- Holds the last gear unit of a welding robot's wrist and closes the grease room behind it. Datum: unit's axis on the joint face, z forward.
- Joint: M4 threads at (36, ±36) and (-67, ±43), 4 mm pins at (0, ±51). The wrist's outline is 59 mm in radius about the axis, with corners of 12 mm radius about (-67, ±43).
- Behind the joint, a gear shaft at (-52, 0) ends 1.5 mm short of it.
- Gear unit: 107 mm flange, 6 mm thick, resting at z 21; 86 mm body, 20 mm deep; eight M3 on 97 mm.
- A 108 mm tool flange turns from z 33 forward.
- Zeroing: a 5 mm key must enter both this part and the tool flange, whose back has a slot for it, 4 mm deep and open at the rim, at 105° from +x toward +y.
- A bought 14 mm buffer, M6 screw, points to -x at (-79, -22, 23.5). It ends the wrist's swing, with about 420 N.
- Tool load: 10 N m of tilt.
- Build rate: 400 a year.

The shape is a plate with stepped bores, so I mill it from 6061 in three set-ups. A casting would need a pattern and the same machining.

It is 32 mm thick, which leaves 1 mm to the turning tool flange. The outline repeats the wrist's, so the solid part at -x covers the gear shaft and closes the grease room.

An 86 mm bore centres the gear unit. Its flange rests on a ledge at z 21, in a 108 mm recess 11 mm deep, with eight M3 threads below.

The front two joint screws would fall under that flange. I sink all four heads to z 12, where a 4 mm head stays clear of the ledge; they are tightened before the unit goes in. One pin hole is round and the other a slot, so the pins fix the position without fighting each other.

The buffer's M6 thread is 13 mm deep in the solid edge, ample for 420 N.

For the zeroing key, a 5 mm slot crosses the front rim at 105°, 6 mm deep.

The model, in CadQuery:

```python
"""J6 housing."""

import math
import cadquery as cq

LEAD_IN = 0.5  # chamfer of seats
PITCH = {3: 0.5, 4: 0.7, 5: 0.8, 6: 1, 8: 1.25, 10: 1.5, 12: 1.75, 16: 2}
CLEAR = {3: 3.4, 4: 4.5, 5: 5.5, 6: 6.6, 8: 9, 10: 11, 12: 13.5, 16: 18}
DRILL_POINT = math.tan(math.radians(20)) / 2


def evenly(count, first=0):
    return [first + 360 * k / count for k in range(count)]


def polar(radius, angle):
    return radius * math.cos(math.radians(angle)), radius * math.sin(math.radians(angle))


def turned(profile):
    """Revolves a profile of (r, z) about z."""
    return cq.Workplane("XZ").polyline(profile).close().revolve(360, (0, 0), (0, 1))


def drill(d, depth):
    return turned([(0, 0.5), (d / 2, 0.5), (d / 2, -depth), (0, -depth - DRILL_POINT * d)])


def tap(d, depth):
    r, core, deep = d / 2, d - PITCH[d], depth + 2.5 * PITCH[d]
    return turned([(0, 0.5), (r, 0.5), (r, -depth), (core / 2, -depth), (core / 2, -deep), (0, -deep - DRILL_POINT * core)])


ZERO_KEY = 5
WRIST_R = 59
WRIST_SPLIT = 55
WRIST_FRONT = 87
BOSS_SEAM = -79
WRIST_OUTLINE = [(0, 0, WRIST_R), (-67, 43, 12), (-67, -43, 12)]
R6_OD, R6_PCD, R6_COUNT, R6_SCREW, R6_BODY = 107, 97, 8, 3, 86
J6_SEAT = 76
J6_ZERO_ANGLE = 105
J6_HOUSING_SCREWS, WRIST_DOWELS = [polar(51, 45), polar(51, -45), (-67, 43), (-67, -43)], [(0, 51), (0, -51)]
THICKNESS = WRIST_FRONT - WRIST_SPLIT
J6_LEDGE = J6_SEAT - WRIST_SPLIT
J5_STOP = (BOSS_SEAM, -22, 23.5)

# plate: a large round with two small corners, joined by tangent lines
u, v, r = WRIST_OUTLINE[1]
tangent = math.degrees(math.atan2(v, u) - math.acos((WRIST_R - r) / math.hypot(u, v)))
x1, y1 = polar(WRIST_R, tangent)
dx, dy = polar(r, tangent)
mx, my = polar(r, (tangent + 180) / 2)
part = (
    cq.Workplane("XY")
    .moveTo(x1, -y1)
    .threePointArc((WRIST_R, 0), (x1, y1))
    .lineTo(u + dx, v + dy)
    .threePointArc((u + mx, v + my), (u - r, v))
    .lineTo(u - r, -v)
    .threePointArc((u + mx, -v - my), (u + dx, -v - dy))
    .close()
    .extrude(THICKNESS)
)

# housing screws
part = (
    part.faces(">Z")
    .workplane(origin=(0, 0, 0))
    .pushPoints(J6_HOUSING_SCREWS)
    .cboreHole(CLEAR[4], 8, THICKNESS - 12)
)

# reducer seat
bore_r, seat_r = R6_BODY / 2, (R6_OD + 1) / 2
part = part.cut(
    turned([
        (0, -1),
        (bore_r, -1),
        (bore_r, J6_LEDGE - LEAD_IN),
        (bore_r + LEAD_IN, J6_LEDGE),
        (seat_r, J6_LEDGE),
        (seat_r, THICKNESS + 1),
        (0, THICKNESS + 1),
    ])
)
for angle in evenly(R6_COUNT, 180 / R6_COUNT):
    part = part.cut(tap(R6_SCREW, 8).translate((*polar(R6_PCD / 2, angle), J6_LEDGE)))

# dowel hole and slot
part = part.cut(drill(4, 8).rotate((0, 0, 0), (1, 0, 0), 180).translate((*WRIST_DOWELS[0], 0)))
part = part.cut(cq.Workplane("XY", origin=(*WRIST_DOWELS[1], -1)).slot2D(1 + 4, 4, 90).extrude(8 + 1))

# zero slot
inner, outer, depth = 51, 64, 6
part = part.cut(
    cq.Workplane("XY", origin=(*polar((inner + outer) / 2, J6_ZERO_ANGLE), THICKNESS - depth))
    .slot2D(outer - inner + ZERO_KEY, ZERO_KEY, J6_ZERO_ANGLE)
    .extrude(depth + 1)
)

# J5 stop screw
part = part.cut(tap(6, 13).rotate((0, 0, 0), (0, 1, 0), -90).translate(J5_STOP))

result = part
```
